- Front half of a greased gearbox, 50,000 a year. Origin: output axis, on the joint with the case; x right, y up, z forward; mm.
- Case rim: 33 wide, y −36 to 14, wall 1.6; below y −31.6 it reaches x −21.4. From y −38 to −36 the case's own end wall rises to z 9.1. Screw holes for 2.2 mm screws: (±19.1, −26), (±15.6, 12.7). Locating pegs Ø1.8 × 1.8: (−18.3, 0), (18.3, −18).
- Output bush at (0, 0): Ø8 × 3, flange seat at z 7.5; carries up to 75 N sideways, at a stall.
- Bushes Ø4 × 3: at (5.5, −13.6) from z 2, spindle's end at z 6.1; at (2.5, −24.8) from z 6.7, where the spindle's end reaches z 9.6.
- Worm Ø7.2, upright at x −8.1, z 4.3, up to y −20. Its Ø6 × 3 ball bearing, from y −17.8, lies in an open cradle and must not lift.
- In front, a housing panel at z 9.3 to 10.6 has an 11.6 hole round the output axis and must centre on it. Downward the panel ends 21.3 from that axis; beyond its edge the housing leaves room up to z 12.4.

This lid fixes the front end of three gear axes, so stiffness and steady size matter most. Glass-filled nylon gives both, and every feature draws straight in a two-part mould.

Walls and roof are 1.6 mm. The bush seats are tubes moulded in one with the roof, at the depths where the gears need them. Bores 0.02 to 0.04 mm under size grip the bushes. The output bush takes up to 75 N, so its boss is 11.2 mm across; it also stands in the panel's hole and centres the panel with 0.2 mm to spare or less.

The roof would touch the worm, so a trough of 3.9 mm radius clears it by 0.3 mm and leaves 0.9 mm of wall. Just above, a low pad stands 0.02 mm over the ball bearing and shuts it in its cradle.

Holes 0.15 mm larger than the pegs align the lid before four screws pull down its ears. Beyond the spindle's end at z 9.6 the boss leaves 0.5 mm of room.

CAD program (CadQuery, mm):

```python
"""Gear lid. The brief's origin lies at (0, 170, 10) here; the axes point the same ways."""

import math
import cadquery as cq

AXIS_Y = 170
OUTPUT_GEAR, OUTPUT_PINION = (32, 0.7, -0.4, 20), (10, 0.7, 0.4, 20)  # powder does not fill a pinion's teeth at module 0.6
MIDDLE_WHEEL, FIRST_PINION = (24, 0.7, -0.5, 20), (9, 0.7, 0.5, 20)
WORM_WHEEL = (25, 0.6, 0, 20)
WORM_PITCH_D = 6
WORM_L = 10
WORM_D = WORM_PITCH_D + 2 * WORM_WHEEL[1]
NOSE_L = 2.2
MOTOR_X, MOTOR_Y, MOTOR_Z = -8.1, 132, 14.3  # middle of the motor's face
WORM_Y = MOTOR_Y + 8
BEARING_D = 6
BEARING_W = 3
BEARING_Y = WORM_Y + WORM_L + NOSE_L
TRAIN_ANGLE = 22
OUTPUT_CENTRES = (OUTPUT_GEAR[0] + OUTPUT_PINION[0]) * OUTPUT_GEAR[1] / 2
FIRST_CENTRES = (MIDDLE_WHEEL[0] + FIRST_PINION[0]) * MIDDLE_WHEEL[1] / 2
OUTPUT_AT = (0, AXIS_Y)
MIDDLE_AT = (OUTPUT_CENTRES * math.sin(math.radians(TRAIN_ANGLE)), AXIS_Y - OUTPUT_CENTRES * math.cos(math.radians(TRAIN_ANGLE)))
WORM_ROOM = 0.1  # the worm's centres are opened, since its wheel is of acetal and runs in two mouldings
WHEEL_X = MOTOR_X + (WORM_PITCH_D + WORM_WHEEL[0] * WORM_WHEEL[1]) / 2 + WORM_ROOM
WHEEL_AT = (WHEEL_X, MIDDLE_AT[1] - math.sqrt(FIRST_CENTRES**2 - (WHEEL_X - MIDDLE_AT[0]) ** 2))
END_PLAY, WHEEL_GAP = 0.15, 0.7  # each gear floats by the end play either way; wheels that overlap stay 0.4 apart at the least
OUTPUT_Z = 5.75
OUTPUT_W = 3
MIDDLE_W = 2.4
WORM_WHEEL_W = 4
MIDDLE_Z, MIDDLE_WHEEL_Z = OUTPUT_Z - 2 * END_PLAY, OUTPUT_Z + OUTPUT_W + WHEEL_GAP
MIDDLE_FACE = MIDDLE_WHEEL_Z + MIDDLE_W
FIRST_Z, WORM_WHEEL_Z = MIDDLE_WHEEL_Z - 2 * END_PLAY, MIDDLE_FACE + WHEEL_GAP
WHEEL_FACE = WORM_WHEEL_Z + WORM_WHEEL_W
CLUSTERS = [(MIDDLE_AT, MIDDLE_Z - END_PLAY, MIDDLE_FACE + END_PLAY), (WHEEL_AT, FIRST_Z - END_PLAY, WHEEL_FACE + END_PLAY)]  # axis, and the faces of its two bushes
SMALL_BUSH_D, SMALL_BUSH_L = 4, 3
BUSH_D = 8
BUSH_L = 3
CASE_SPLIT = 10
LID_Z = 17.5
LID_TOP = 19.1
CASE_WALL = 1.6
CASE_HALF = 16.5
CASE_TOP = 184
CASE_R = 10
MOTOR_WALL = 2
BAY_X, BAY_TO = 21.4, MOTOR_Y + 6.4  # room for the head of the motor's left screw
BEARING_PLAY = 0.04
LID_FROM = MOTOR_Y + MOTOR_WALL + 0.2
BUSH_BOSS_D, SMALL_BUSH_BOSS_D, WHEEL_BOSS_TOP = 11.2, 6, 21.2
BUSH_PRESS, PIN_PRESS = 0.04, 0.02
SPINDLE_WELL = 0.4
EAR_D = 5.2
EAR_T = 1.8
LID_SCREWS = [(side * x, y) for x, y in ((19.1, 144), (15.6, 182.7)) for side in (-1, 1)]
LID_PEGS, LID_PEG_D, LID_PEG_PLAY, LUG_D = [(-18.3, 170), (18.3, 152)], 1.8, 0.15, 4
SMALL = (1.75, 2.4, 4.6)


def tan(degrees):
    return math.tan(math.radians(degrees))


def posts(places, tip, root, d, draft=0.7):
    """Round posts of diameter d at depth tip, that thicken toward depth root."""
    height = abs(root - tip)
    post = cq.Solid.makeCone(
        d / 2,
        d / 2 + height * tan(draft),
        height,
        cq.Vector(0, 0, tip),
        cq.Vector(0, 0, 1 if root > tip else -1),
    )
    return cq.Workplane("XY").pushPoints(places).eachpoint(lambda loc: post.moved(loc), True)


def bores(places, mouth, end, d, lead=0.3):
    """Straight holes from depth mouth to depth end, with a lead-in."""
    holes = cq.Workplane("XY", origin=(0, 0, mouth)).pushPoints(places).circle(d / 2).extrude(end - mouth)
    if lead:
        holes = holes.union(posts(places, mouth + lead, mouth, d, 45))
    return holes


def case_outline(z, inset=0, bottom=MOTOR_Y):
    half, top, r = CASE_HALF - inset, CASE_TOP - inset, CASE_R - inset
    bay_x, bay_to = BAY_X - inset, BAY_TO - inset
    return (
        cq.Workplane("XY", origin=(0, 0, z))
        .moveTo(-bay_x, bottom)
        .lineTo(half, bottom)
        .lineTo(half, top - r)
        .tangentArcPoint((half - r, top), relative=False)
        .lineTo(r - half, top)
        .tangentArcPoint((-half, top - r), relative=False)
        .lineTo(-half, bay_to)
        .lineTo(-bay_x, bay_to)
        .close()
    )


def ears(z, places, d):
    """Round lugs on the gear case's outline, each with a neck toward the case's middle."""
    lugs = cq.Workplane("XY")
    for x, y in places:
        toward = (math.copysign(CASE_HALF - CASE_R, x) - x, min(y, CASE_TOP - CASE_R) - y, 0)
        lugs = lugs.add(
            cq.Workplane(cq.Plane(origin=(x, y, z), xDir=toward, normal=(0, 0, 1)))
            .moveTo(0, d / 2)
            .threePointArc((-d / 2, 0), (0, -d / 2))
            .lineTo(d, -d / 2)
            .lineTo(d, d / 2)
            .close()
            .extrude(EAR_T)
        )
    return lugs


lid = (
    case_outline(CASE_SPLIT, 0, LID_FROM)
    .extrude(LID_TOP - CASE_SPLIT, taper=1)
    .union(ears(CASE_SPLIT, LID_SCREWS, EAR_D))
    .union(ears(CASE_SPLIT, LID_PEGS, LUG_D))
    .cut(bores(LID_PEGS, CASE_SPLIT, CASE_SPLIT + EAR_T, LID_PEG_D + LID_PEG_PLAY, 0))
    .cut(case_outline(CASE_SPLIT, CASE_WALL, MOTOR_Y).extrude(LID_Z - CASE_SPLIT, taper=1))
)

# Trough over the worm
lid = lid.cut(
    cq.Workplane("XZ", origin=(0, LID_FROM, 0))
    .center(MOTOR_X, MOTOR_Z)
    .circle(WORM_D / 2 + 0.3)
    .extrude(LID_FROM - WORM_Y - WORM_L - 1)
)

# A pad shuts the worm's bearing in
lid = lid.union(
    cq.Workplane(cq.Plane(origin=(MOTOR_X, BEARING_Y + BEARING_W / 2, LID_Z), xDir=(1, 0, 0), normal=(0, 0, -1)))
    .rect(4, BEARING_W)
    .extrude(LID_Z - MOTOR_Z - (BEARING_D + BEARING_PLAY) / 2, taper=0.6)
)

# Seats of the bushes
lid = (
    lid.union(posts([OUTPUT_AT], LID_Z + BUSH_L, LID_TOP, BUSH_BOSS_D, 2))
    .cut(bores([OUTPUT_AT], LID_Z, LID_Z + BUSH_L, BUSH_D - BUSH_PRESS))
    .union(posts([WHEEL_AT], WHEEL_BOSS_TOP, LID_TOP, SMALL_BUSH_BOSS_D - 0.1, 2))
)
for at, far_seat, seat in CLUSTERS:
    lid = (
        lid.union(posts([at], seat, LID_Z, SMALL_BUSH_BOSS_D, 1))
        .cut(bores([at], seat, seat + SMALL_BUSH_L, SMALL_BUSH_D - PIN_PRESS))
        .cut(posts([at], max(LID_Z, seat + SMALL_BUSH_L + SPINDLE_WELL), seat, SMALL_BUSH_D - 1, 1))
    )
lid = lid.cut(bores(LID_SCREWS, CASE_SPLIT, CASE_SPLIT + EAR_T, SMALL[1], 0))

result = lid
```
